We need 1,200 a year of a small upright bracket; four stand on the chassis plate of each transport cart. They work in pairs, and between each pair a beam with a drive wheel and a castor rocks by a few degrees.

Datum is the top face of the chassis plate, which is 3 mm thick and has a slot 16.2 x 3.2 mm for each bracket. The pivot axis is 19 mm above it. An M8 bolt runs through both brackets of a pair and clamps a sleeve of 12 mm diameter between them; they are set 0.3 mm further apart than the sleeve is long, and the bolt must be able to draw them in.

A pair carries 330 N, mainly upward. The four holes of a cart must lie on one line, since they keep its drive wheels parallel. Dry indoor use.

Strength is not the difficulty here: with an even share each lug takes 165 N, and on an 8 mm hole in 3 mm sheet that is 165 / (8 x 3) = 7 MPa. Alignment is. So I cut the lug from 3 mm S235 by laser with only a pilot hole, weld it in, and then ream all four holes to 8 H7 in one line. Welding distortion is thereby cut away. Plating follows.

The shape is a plain taper, 36 mm wide at the foot and 22 at the head. The wide foot gives length for the weld and steadies the lug fore and aft; the head leaves 7 mm of steel above the hole and more beside it. Flat sheet can also give the 0.15 mm per side by which the bolt draws the pair together.

A tab 16 mm wide and 2.5 deep, with chamfered corners, drops into the slot and sets the lug's place for welding. It ends 0.5 mm short of the plate's underside.

CAD program (build123d, mm):

```python
"""Pivot lug. Its tab stands in a slot of the chassis. Once welded, all four are reamed on one line: they keep the wheels parallel."""

from build123d import *

SILL = 33  # top face of the chassis plate, above the floor
CHASSIS_SHEET = 3
PIVOT_Z = 52
PIVOT_BOLT = 8
LUG_FOOT, LUG_HEAD, LUG_TAB = 36, 22, (16, 2.5)
LEAD_IN = 0.5

high = PIVOT_Z - SILL
with BuildPart() as lug:
    with BuildSketch(Plane.YZ) as outline:
        Polygon((-LUG_FOOT / 2, 0), (LUG_FOOT / 2, 0), (LUG_HEAD / 2, high + LUG_HEAD / 2), (-LUG_HEAD / 2, high + LUG_HEAD / 2), align=None)
        fillet(outline.vertices().group_by(Axis.Y)[-1], PIVOT_BOLT)
        Rectangle(*LUG_TAB, align=(Align.CENTER, Align.MAX))
        chamfer(outline.vertices().group_by(Axis.Y)[0], LEAD_IN)
        with Locations((0, high)):
            Circle(PIVOT_BOLT / 2, mode=Mode.SUBTRACT)  # H7
    extrude(amount=CHASSIS_SHEET / 2, both=True)

result = lug.part
```
